- Holds one end of a steel gear pin in a glass-filled nylon housing, and takes the thrust of the gear beside it. A servo has three, so 150,000 a year.
- Pin: 1.5 h6. One of the three bushes grips the pin's knurled foot, 1.6 over the ridges; the other two take plain tips.
- Seat: a 3.46 hole in nylon, 1.3 deep at the shallowest, where it lies in a boss 5.6 across.
- Gear beside it: may have teeth right up to its end face, with roots 2.49 across. That face must not touch the nylon.
- Load: up to 150 N sideways from the pin at stall; light thrust.
- Greased, -20 to 60 °C.

The load comes first. Straight from the pin, 150 N on 1.5 x 1.3 mm would press the nylon with 77 MPa. A bush 3.5 across bears on 1.1 of that depth, as its foot has a 0.2 chamfer, and brings the pressure down to 150 / (3.5 x 1.1) = 39 MPa.

Free-cutting brass C360 suits it: it turns quickly from bar, takes a knurl, and runs well against a steel gear. The knurl on the outside, drawn plain, bites into the 3.46 seat.

The bush is 1.8 high. Its last 0.5 is a nose, which stands clear of the shallowest seat and keeps the gear off the plastic. At 2.4 across, the nose stays inside the 2.49 tooth roots, so it rubs on a whole ring and not on tooth ends.

The bore is sized to 1.52. Plain tips slide in, and the knurled foot presses in. All three places use the same bush.

The model, in CadQuery:

```python
"""Pin bush. It holds a pin's end; the nose is the thrust face for the gear beside it."""

import cadquery as cq

EDGE = 0.1
PIN_BORE = 1.52
BUSH_D, BUSH_H, BUSH_NOSE_D, BUSH_NOSE_H = 3.5, 1.8, 2.4, 0.5

# Its outside is knurled, and drawn plain
a, nose, b, edge = PIN_BORE / 2, BUSH_NOSE_D / 2, BUSH_D / 2, 2 * EDGE
bush = (
    cq.Workplane("XZ")
    .polyline([
        (a, 0),
        (b - edge, 0),
        (b, edge),
        (b, BUSH_H - BUSH_NOSE_H),
        (nose, BUSH_H - BUSH_NOSE_H),
        (nose, BUSH_H),
        (a + edge, BUSH_H),
        (a, BUSH_H - edge),
    ])
    .close()
    .revolve(360, (0, 0, 0), (0, 1, 0))
)

result = bush
```
